The plastic impeller of a small suction fan needs a firm, true seat on its motor's shaft. This part forms that seat.

Requirements, measured along the axis from the motor's face:

- Motor shaft: 3.175 mm across, ending at 13 mm.
- Fixed motor seat: occupies the first 3 mm; stay clear of it.
- Impeller: 74 mm across, glass-filled nylon, moulded round this part. Its hub is 10 mm across at the blades.
- Speed 20,000 rpm, one way; torque 15 mN m, 30 mN m peak. The suction pulls with about 1 N along the shaft.
- Damp air flows past.
- The impeller's position along the shaft must come out right without measuring.
- 50,000 a year, one per fan.

A plain steel sleeve does this: 6 mm outside and 9 mm long, from 4 to 13 mm off the motor's face. That leaves 1 mm to the fixed seat. Its end is flush with the shaft's end, so a flat anvil sets the position when it is pressed on.

The bore is 3.16 mm, 0.015 mm under the shaft, with a 0.3 mm lead-in at the motor's side. Steel keeps this grip, where nylon pressed directly on the shaft would relax.

The outside is knurled against turning. At the peak the plastic has to pass only 30 mN m / 3 mm = 10 N there. A groove 1.5 mm wide and 0.3 mm deep in the middle locks the impeller lengthwise, and 1.1 mm of steel remains under it.

It is turned, knurled and reamed in one chucking, so that bore and outside share an axis, then nickel-plated against the damp.

The part in OpenSCAD (millimetres):

```openscad
/* Impeller bush. Knurled and grooved for the impeller that is moulded round it; pressed on the motor's shaft until both ends meet the anvil.

z = 0 is the end that lies flush with the shaft's end, 13 mm off the motor's face; z rises toward the motor.
BLADE_Z, SEAT_Z, FAN_Z and BUSH_Z are heights in the whole product, where the motor's face lies at FAN_Z. */

$fn = 96;

FAN_SHAFT_L = 13;
BLADE_Z = [36, 41];
IMPELLER_T = 1.2;
BALANCE_H = 0.8;
SEAT_Z = 44;
SEAT_FLOOR = 3;
FAN_Z = SEAT_Z + SEAT_FLOOR;
BUSH_D = 6;
BUSH_BORE = 3.16;
BUSH_GROOVE_D = 5.4;
BUSH_GROOVE_W = 1.5;
BUSH_Z = FAN_Z - FAN_SHAFT_L;
BUSH_L = BLADE_Z[1] + IMPELLER_T + BALANCE_H - BUSH_Z;

// (radius, z) of the impeller bush's outside, from its lower end up.
function bush_outline() =
    let (
        r = BUSH_D / 2,
        groove = BUSH_GROOVE_D / 2,
        low = (BUSH_L - BUSH_GROOVE_W) / 2,
        high = (BUSH_L + BUSH_GROOVE_W) / 2
    )
    [[r, 0], [r, low], [groove, low], [groove, high], [r, high], [r, BUSH_L]];

module bush() {
    r = BUSH_BORE / 2;
    rotate_extrude()
        polygon(concat([[r, 0]], bush_outline(), [[r + 0.3, BUSH_L], [r, BUSH_L - 0.3]]));
}

bush();
```
